Every cable and hose of a welding robot enters through one panel at the rear of its base. With x across and y downward from the panel's middle, the casting offers six M5 threads at x = -98, 0 and 98, y = ±56, round a window of 170 × 86 mm; its flat face reaches 110 mm to each side, 64 mm down and 69 mm up. The panel carries four round sockets with Ø30 bodies and 40 mm square flanges, each flange having four Ø3.4 holes on a 31 mm square. It also carries two M16 bulkhead unions, for gas and for drained grease, and an M5 earth stud to which the robot's protective earth runs. Plugs are pushed and pulled by hand, and there is no room for nuts behind the socket flanges. The yearly need is 800, for dusty workshops.

This is a panel full of holes that must also conduct, so I choose mild steel, laser cut, tapped, tumbled and zinc plated. Paint would insulate the earth stud.

The plate is 214 × 128 mm, which just fits the casting's face, and 3 mm thick. That gives the sixteen M3 socket threads six turns each, so no nuts are needed behind.

The four Ø30.5 socket holes stand in one row at y = -12, at x = ±22 and ±66. The 44 mm pitch leaves 4 mm between flanges, and the outer bodies stay 4 mm inside the window. The unions go below at x = -40 and 52, y = 26, in Ø16.5 holes. The earth stud sits between them at x = 0, y = 30, in a Ø5.5 hole.

Six Ø5.5 holes round the edge hold the plate against the pull of the plugs.

The model, in build123d:

```python
"""Connector plate."""

import math
from typing import NamedTuple
from build123d import *

FRONT = (1, 0, 0)
LEFT = (0, 1, 0)
UP = (0, 0, 1)
POINT, JIG_POINT = 140, 118  # carbide drills, and the drill press's
PITCH = {3: 0.5, 4: 0.7, 5: 0.8, 6: 1, 8: 1.25, 10: 1.5, 12: 1.75, 16: 2, 20: 2.5}
GLAND_PITCH = 1.5  # M16 and M20 of glands and fittings
TAP_DRILL = {3: 2.5, 4: 3.3, 5: 4.2, 6: 5, 8: 6.8, 10: 8.5, 12: 10.2}
CLEAR = {3: 3.4, 4: 4.5, 5: 5.5, 6: 6.6, 8: 9, 10: 11, 16: 18, 20: 22}


def facing(at, way):
    """The plane through at whose z looks that way."""
    return Plane(at, x_dir=LEFT if abs(way[0]) == 1 else FRONT, z_dir=way)


def level(z, way=UP):
    return facing((0, 0, z), way)


def grid(w, h, u=0, v=0):
    return [(u + i * w / 2, v + j * h / 2) for i, j in ((1, 1), (-1, 1), (-1, -1), (1, -1))]


def oblong(u0, u1, v0, v1, r):
    return [(u1, v0, r), (u1, v1, r), (u0, v1, r), (u0, v0, r)]


class Holes(NamedTuple):
    """Drilled holes. kind: plain, reamed, tapped (d is the thread) or flat (a counterbore or spot face). Blind ones end in the drill's point."""
    face: Plane
    spots: list
    d: float
    depth: float
    kind: str = "plain"
    blind: bool = False
    fine: float = 0  # the pitch, if it isn't coarse
    jig: bool = False  # made on the drill press, whose reamer goes to the hole's floor

    @property
    def pitch(self):
        return self.fine or PITCH[self.d] if self.kind == "tapped" else 0

    @property
    def drill(self):
        return TAP_DRILL[self.d] if self.pitch and not self.fine else self.d - self.fine - 0.2 * (self.kind == "reamed")

    @property
    def drilled(self):
        """Depth of the drill's full diameter."""
        return self.depth + self.blind * (0.6 * (not self.jig) if self.kind == "reamed" else 2.5 * self.pitch)

    def cut(self):
        r, core = self.d / 2, self.drill / 2
        tip = self.drilled + self.blind * core / math.tan(math.radians((JIG_POINT if self.jig else POINT) / 2))
        end = [(core, -self.depth), (core, -self.drilled)] if self.drilled > self.depth else []
        hole = turned([(0, 0), (r, 0), (r, -self.depth), *end, (0, -tip)])
        with Locations(self.face), Locations(*self.spots):
            add(hole, mode=Mode.SUBTRACT)


def tapped(face, spots, m, depth, blind=True, fine=0):
    return Holes(face, spots, m, depth, "tapped", blind, fine)


def machine(*features):
    for feature in features:
        feature.cut()


def outline(corners, plane=Plane.XY):
    """A face through corners (u, v) or (u, v, radius)."""
    with BuildSketch() as sketch:
        with BuildLine():
            Polyline(*[c[:2] for c in corners], close=True)
        make_face()
        for u, v, r in (c for c in corners if len(c) > 2 and c[2]):
            fillet(sketch.vertices().sort_by_distance((u, v, 0))[0], r)
    face = sketch.face()
    return plane.location * (face if face.normal_at().Z > 0 else -face)


def turned(profile, plane=Plane.XY):
    """A solid of revolution about the plane's z, through (r, z) or (r, z, radius)."""
    with BuildPart() as solid:
        revolve(outline(profile, Plane.XZ), Axis.Z)
    return plane.location * solid.part


class Plate(NamedTuple):
    """A cut blank on z = 0: its corners (or its diameter), holes (u, v, d), slots (u, v, length, width, angle), and threads that are drilled and tapped afterwards."""
    corners: list | float
    thickness: float
    holes: list = []
    slots: list = []
    taps: dict = {}

    @property
    def threads(self):
        return [tapped(level(self.thickness), spots, m, self.thickness, False, GLAND_PITCH * (m >= 16)) for m, spots in self.taps.items()]

    def blank(self):
        with BuildSketch() as sketch:
            add(outline(self.corners)) if isinstance(self.corners, list) else Circle(self.corners / 2)
            for u, v, d in self.holes:
                with Locations((u, v)):
                    Circle(d / 2, mode=Mode.SUBTRACT)
            for u, v, length, width, angle in self.slots:
                with Locations((u, v)):
                    SlotOverall(length, width, angle, mode=Mode.SUBTRACT)
        return sketch.sketch


def cleared(spots, m):
    return [(u, v, CLEAR[m]) for u, v in spots]


SOCKET_BOLTS = [(u, v) for u in (-98, 0, 98) for v in (-56, 56)]
SOCKETS = {"encoders": (-66, -12), "feeder": (-22, -12), "power": (22, -12), "welding": (66, -12)}
SOCKET_D = 30
SOCKET_SCREWS = grid(31, 31)
GAS_UNION, DRAIN_UNION, EARTH = (-40, 26), (52, 26), (0, 30)
CONNECTOR_PLATE = Plate(oblong(-107, 107, -64, 64, 6), 3,
                        [*cleared(SOCKET_BOLTS, 5), *((u, v, SOCKET_D + 0.5) for u, v in SOCKETS.values()), (*GAS_UNION, 16.5),
                                                            (*DRAIN_UNION, 16.5), *cleared([EARTH], 5)],
                        taps={3: [(u + a, v + b) for u, v in SOCKETS.values() for a, b in SOCKET_SCREWS]})


def flat_piece(plate, *features):
    with BuildPart() as piece:
        extrude(plate.blank(), plate.thickness)
        machine(*plate.threads, *features)
    return piece.part


result = flat_piece(CONNECTOR_PLATE)
```
